Design the port fitting for the pole of a spherical hydrazine tank. It closes a 60 mm hole in the shell and passes fuel or gas to a pipe.

Datum is the shell's inner face, on the tank's axis. The shell is 3.04 mm grade 2 titanium, 420 mm in inner radius and flat round the hole out to radius 45 mm. The pipe, also grade 2 titanium, is 6.35 mm outside and 4.35 mm inside. It butts against the fitting on the axis, 22 mm outward from the datum.

Pressure is 22 bar, which pushes on the hole with 6.2 kN. No leak is acceptable and no seal can be replaced. Two a year.

A joint that may never leak and can't be serviced is welded, so the fitting is grade 2 titanium like both neighbours. It is round throughout and only two are needed: turned from bar.

A 59.8 mm spigot centres it in the hole and ends flush with the shell's inner face. A 72 mm collar, about 9 mm thick, lies on the flat outside. Its weld line is 226 mm long. Pressure may creep under the collar as far as the weld, and then pushes on it with 9.0 kN, or 40 N/mm. Far more comes from the shell's own tension, which the hole cuts and the collar must take over: 2.2 × 420 / 2 = 462 N/mm. The weld is therefore a fillet with 6 mm legs. Its 4.2 mm throat sees 462 / 4.2 = 110 MPa, and grade 2 yields in shear at about 160 MPa. This fillet holds the sheet by its outer face only and would be bent open at its root, so a second weld, made from inside before the tank is closed, joins the hole's edge to the spigot. As a plate held at the collar's edge, the 12 mm total thickness sees about 1.24 × 2.2 × 36² / 12² = 25 MPa from the pressure. The shell's tension pulls 4.5 mm off the middle of that thickness and adds up to 462 / 12 + 6 × 462 × 4.5 / 12² = 125 MPa. Even their sum, 150 MPa, is well below the 275 MPa or so at which grade 2 yields.

A nipple 12 mm across and 10 mm long carries the pipe weld clear of the collar. Its 5 mm bore is slightly wider than the pipe's, so it doesn't throttle the flow.

CAD program (build123d, mm):

```python
"""Tank boss."""

import math
from build123d import *

SHEET = 3.04


def chamfered(*corners):
    points = []
    for before, here, after in zip(corners[-1:] + corners, corners, corners[1:] + corners[:1]):
        for other in (before, after) if len(here) == 3 else ():
            share = here[2] / math.dist(here[:2], other[:2])
            points.append(tuple(round(h + (o - h) * share, 3) for h, o in zip(here[:2], other[:2])))
        points += [here] * (len(here) == 2)
    return points


TANK_BOSS = chamfered((2.5, -22), (6, -22, 0.5), (6, -12), (36, -12, 1), (36, -SHEET), (29.9, -SHEET), (29.9, 0, 0.3), (2.5, 0))


def outline(points, plane=Plane.XY):
    with BuildSketch(plane) as sketch:
        Polygon(*(points if sum(a[0] * b[1] - b[0] * a[1] for a, b in zip(points, [*points[1:], points[0]])) > 0 else points[::-1]), align=None)
    return sketch.sketch


def turned(section):
    revolve(outline(section, Plane.XZ), Axis.Z)


section = TANK_BOSS

with BuildPart() as piece:
    turned(section)

result = piece.part
```
